The hand carries a 120 g toy under a rope, in turn with a second hand. It snaps on an arm at the toy's side and reaches in over the rope from above. Datum: the arm's pivot; y along the arm, depth outward from the arm's back.

- Rope: 2.5 to 4 mm, twisted, running fore and aft at depth -22.6. The carrying face must be at y 50.7 there. The arm leans up to 15.6 degrees either way along the rope.
- Arm's tongue: face at depth 5.0; 11 mm wide up to y 10.8, head 11.8 mm wide from y 18.2 to 21.4. Between them a ledge 7.4 mm wide has its underside at depth 1.9. A spigot at y 14.8, 5 mm outside and 3.0 mm inside, ends at depth 7.3.
- The other hand passes with 22.4 mm between the carrying faces.

Loads: 1.2 N down, and 2.3 N along the rope when blocked. A child pushes it on. 200,000 a year, one piece for both sides.

The rope lies well inside the arm, so the hand is a cuff over the tongue with a forearm that slopes in to a flat palm. It is one ABS moulding. The forearm is an open channel between two cheeks 1.8 mm thick, which keeps it light and lets the mould open straight.

The palm is 12.3 mm wide over the rope. As the arm leans, one of its edges bears on the rope, so a ridge 0.6 mm high runs under each edge to catch the rope's lay.

A finger keeps the rope in. Its root is 2.1 mm beyond the rope's centre, just clear of a 4 mm rope. It hangs 8.8 mm and flares 2.4 mm away from the rope to guide it in. Finger and palm together take 10.7 of the 22.4 mm between the hands.

A 2.8 mm pin enters the spigot. Two hooks, 1.1 mm thick at the catch and 1.2 mm at the root, catch 0.45 mm of the ledge. Over about 5.6 mm of length that is roughly 2.6% strain. Slits in the cuff's face let the mould form the catches.

The model, in CadQuery:

```python
"""Hand. x and y are from the arm's pivot, z outward from the rope's centre; the arm's back, depth 0, is at z 22.6."""

import math
import cadquery as cq

WALL = 1.5
RIB = 1.2
FINE_DRAFT = 0.6  # degrees, on ribs, bores and fits
PLAY = 0.1  # a side, between mouldings
LATCH = 0.1  # under a barb; each snapped piece can be pushed a little further, so that the barb springs home
TONGUE_FACE = 27.6
TONGUE_BASE = (5.5, 10.8)
TONGUE_HEAD = (5.9, 21.4)
TONGUE_LEDGE = 3.7
LEDGE_BACK = 24.5
SPIGOT_Y = 14.8
SPIGOT_BORE = 3
CUFF_Z, CUFF_EDGE, CUFF_HEM, CUFF_HEM_R = (22.6, 31.5), 2, 7.8, 33
CUFF = [(-8, 5, 3), (8, 5, 3, 45), (2.8, 18.6, 6.3, 12), (-2.8, 18.6, 6.3, 45)]
WRIST_W, WRIST_Y, WRIST_Z, WRIST_RIB, WRIST_RIB_X = 10.9, (24.9, 30.4), 28.7, 1.1, 1.6
PALM_W, PALM_Y, PALM_T, PALM_Z = 13, 51.3, 1.9, (-4, 10)
TOOTH_X, TOOTH_H, TOOTH_LAND = 6, 0.6, 0.5  # a ridge under each edge of the palm bites the rope's lay
CHEEK_T, CHEEK_Z, CHEEK_LOW, CHEEK_KNEE, CHEEK_TOP = 1.8, 7.7, 38.8, (29.3, 36.6), 13.5
FINGER_W, FINGER_L, FINGER_FLARE, FINGER_CORNER = 7.2, 8.8, 2.4, 1
HOOK_Y, HOOK_T, HOOK_CATCH, HOOK_SLIT = (11.3, 17.8), 1, 0.45, 1.2
HOOK_X, HOOK_Z = TONGUE_LEDGE + 1.5 * PLAY, LEDGE_BACK - LATCH


def profile(*corners):
    """A closed outline. A corner is (x, y, radius)."""
    corners = [(*c, 0)[:3] for c in corners]
    points = [(x, y) for x, y, _ in corners]
    sketch = cq.Sketch().polygon(points + points[:1])
    for x, y, radius in corners:
        if radius:
            sketch = sketch.vertices(cq.selectors.NearestToPointSelector((x, y, 0))).fillet(radius).reset()
    return sketch


def rect(x0, x1, y0, y1, radius=0):
    return profile((x0, y0, radius), (x1, y0, radius), (x1, y1, radius), (x0, y1, radius))


def belt(circles, by=0):
    """A smooth outline anticlockwise round circles (x, y, radius, span), drawn by inside them.

    A tangent leads to the next circle, or an arc of radius span.
    """
    circles = [(cq.Vector(x, y), r - by, span[0] - by if span else None) for x, y, r, *span in circles]
    left = lambda v: cq.Vector(-v.y, v.x)
    normals = []
    for (a, ra, span), (b, rb, _) in zip(circles, circles[1:] + circles[:1]):
        gap, way = (b - a).Length, (b - a).normalized()
        if span:
            along = ((span - ra) ** 2 - (span - rb) ** 2 + gap**2) / (2 * gap)
            centre = a + way * along + left(way) * math.sqrt((span - ra) ** 2 - along**2)
            normals.append(((a - centre).normalized(), (b - centre).normalized()))
        else:
            lean = (ra - rb) / gap
            normals.append((way * lean - left(way) * math.sqrt(1 - lean**2),) * 2)
    edges = []
    for k, (a, ra, span) in enumerate(circles):
        (b, rb, _), arrive, (leave, meet) = circles[(k + 1) % len(circles)], normals[k - 1][1], normals[k]
        start, end = a + leave * ra, b + meet * rb
        edges.append(cq.Edge.makeThreePointArc(a + arrive * ra, a + (arrive + leave).normalized() * ra, start))
        if span:
            centre = a - leave * (span - ra)
            edges.append(cq.Edge.makeThreePointArc(start, centre + (leave + meet).normalized() * span, end))
        else:
            edges.append(cq.Edge.makeLine(start, end))
    return cq.Sketch().face(cq.Wire.assembleEdges(edges))


ALONG_X = cq.Plane((0, 0, 0), (0, 0, 1), (-1, 0, 0))  # sketched as (z, y), raised toward -x


def prism(outline, start, end, taper=0, plane="XY"):
    """The outline extruded from start to end, narrowing by taper degrees."""
    return cq.Workplane(plane).workplane(offset=start).placeSketch(outline).extrude(end - start, taper=taper)


def cuff(by=0):
    """The bell that covers the arm's tongue, or the room inside it."""
    back, face = CUFF_Z
    bell = prism(belt(CUFF, by), back, face - by, FINE_DRAFT).faces(">Z").edges().fillet(CUFF_EDGE - by)
    radius, height = CUFF_HEM_R - by, face + 1 - back
    hem = cq.Solid.makeCone(radius, radius - height * math.tan(math.radians(FINE_DRAFT)), height,
                            pnt=cq.Vector(0, CUFF_HEM + CUFF_HEM_R, back))
    return bell.intersect(cq.Workplane(obj=hem))


def cheek_corners():
    """The forearm's side, as (z, y)."""
    top, tip = PALM_Y + PALM_T, PALM_Z[0]
    return [(CHEEK_KNEE[0], WRIST_Y[1]), (*CHEEK_KNEE, 3), (CHEEK_TOP, top + 0.2, 3), (tip, top), (tip, PALM_Y + 0.04),
            (CHEEK_Z, PALM_Y - 0.1), (CHEEK_Z, CHEEK_LOW, 3.5), (WRIST_Z, WRIST_Y[1])]


def forearm_channel():
    """The hollow between the cheeks, which runs on under the palm to the finger."""
    inner, (tip, root), out = PALM_W / 2 - CHEEK_T, PALM_Z, CUFF_Z[1]
    finger = tip + PALM_T
    side = profile((out, WRIST_Y[1] - 1), (WRIST_Z, WRIST_Y[1] - 1), (WRIST_Z, WRIST_Y[1] + 2), (CHEEK_Z + 2, CHEEK_LOW + 1.6), (finger - FINGER_FLARE, CHEEK_LOW + 1.8),
                   (finger - FINGER_FLARE, PALM_Y - FINGER_L), (finger, PALM_Y + 0.05), (root, PALM_Y + 0.2), (root, PALM_Y + 4), (out, PALM_Y + 4))
    return prism(side, -10, 10, plane=ALONG_X).intersect(prism(rect(-inner, inner, 20, 70), out, -10, FINE_DRAFT))


def wrist_room():
    return prism(rect(RIB - WRIST_W / 2, WRIST_W / 2 - RIB, TONGUE_HEAD[1], WRIST_Y[1]), CUFF_Z[0], WRIST_Z - WALL, FINE_DRAFT)


def cuff_mouth():
    return prism(rect(-TONGUE_BASE[0] - 0.15, TONGUE_BASE[0] + 0.15, CUFF_HEM - 1, TONGUE_BASE[1] + 0.3), CUFF_Z[0], TONGUE_FACE + PLAY / 2, FINE_DRAFT)


def hook_window():
    """The slit through which the mould reaches a hook's catch."""
    return prism(rect(HOOK_X - HOOK_SLIT, HOOK_X, HOOK_Y[0] - PLAY, HOOK_Y[1] + PLAY), CUFF_Z[1], HOOK_Z, FINE_DRAFT)


(back, face), wrist, tip = CUFF_Z, WRIST_W / 2, PALM_Z[0]
end, nose, crest = PALM_Y - FINGER_L, TONGUE_LEDGE - HOOK_CATCH, PALM_Y - TOOTH_H - PLAY
finger = profile((tip, PALM_Y + 0.5), (tip, PALM_Y), (tip - FINGER_FLARE + 0.2, end, 0.5), (tip - FINGER_FLARE + PALM_T, end, 0.5),
                 (tip + PALM_T, PALM_Y + 0.05), (tip + PALM_T, PALM_Y + 0.5))
finger = prism(finger, -FINGER_W, FINGER_W, plane=ALONG_X).intersect(
    prism(rect(-FINGER_W / 2, FINGER_W / 2, end - PLAY, PALM_Y + 2, FINGER_CORNER), 0, 2 * tip))
tooth = profile((TOOTH_X + PLAY, PALM_Y + 0.5), (TOOTH_X - 2 * TOOTH_LAND, PALM_Y + 0.5), (TOOTH_X - TOOTH_LAND - PLAY, crest), (TOOTH_X + PLAY, crest))
tooth = prism(tooth, CHEEK_Z + 1.8, tip + 1, FINE_DRAFT)
hook = profile((HOOK_X - PLAY, face - 1), (HOOK_X + HOOK_T + 0.2, face - 1), (HOOK_X + HOOK_T, back + PLAY), (HOOK_X + PLAY, back + PLAY),
               (nose, HOOK_Z - 0.4), (nose, HOOK_Z), (HOOK_X - PLAY, HOOK_Z))
hook = prism(hook, -HOOK_Y[1], -HOOK_Y[0], plane="XZ").intersect(prism(rect(-10, 10, *HOOK_Y), face, back, FINE_DRAFT))

# Forearm: two cheeks, a sloping floor, the palm that lies on the rope and a finger that keeps it there
hand = (
    prism(profile(*cheek_corners()), -10, 10, plane=ALONG_X)
    .intersect(prism(rect(-PALM_W / 2, PALM_W / 2, 20, 70), face, tip, FINE_DRAFT))
    .union(prism(rect(-wrist, wrist, WRIST_Y[0] - 2, WRIST_Y[1] + 3), WRIST_Z, back, FINE_DRAFT))
    .cut(forearm_channel())
    .union(finger)
    .union(tooth)
    .union(tooth.mirror("YZ"))
)
# Wrist and cuff, open toward the body
hand = hand.union(cuff()).cut(cuff(WALL)).cut(wrist_room()).cut(cuff_mouth())
for x in (-WRIST_RIB_X, WRIST_RIB_X):
    hand = hand.union(
        prism(rect(x - WRIST_RIB / 2, x + WRIST_RIB / 2, TONGUE_HEAD[1] + PLAY, WRIST_Y[1] + 0.5), WRIST_Z - 1, back + 0.4, FINE_DRAFT)
    ).union(
        prism(rect(x - WRIST_RIB / 2, x + WRIST_RIB / 2, TONGUE_HEAD[1] + PLAY, WRIST_Y[0] - 0.6), WRIST_Z - 1, face - 1.2)
    )
# A pin in the tongue's spigot, and two hooks under its ledge
pin = (
    cq.Workplane("XY", origin=(0, SPIGOT_Y, face - 1))
    .circle(SPIGOT_BORE / 2 - PLAY)
    .extrude(TONGUE_FACE + 0.2 - (face - 1))
    .faces("<Z")
    .edges()
    .fillet(0.3)
)
hand = hand.union(pin).union(hook).union(hook.mirror("YZ"))
hand = hand.cut(hook_window()).cut(hook_window().mirror("YZ"))

result = hand
```
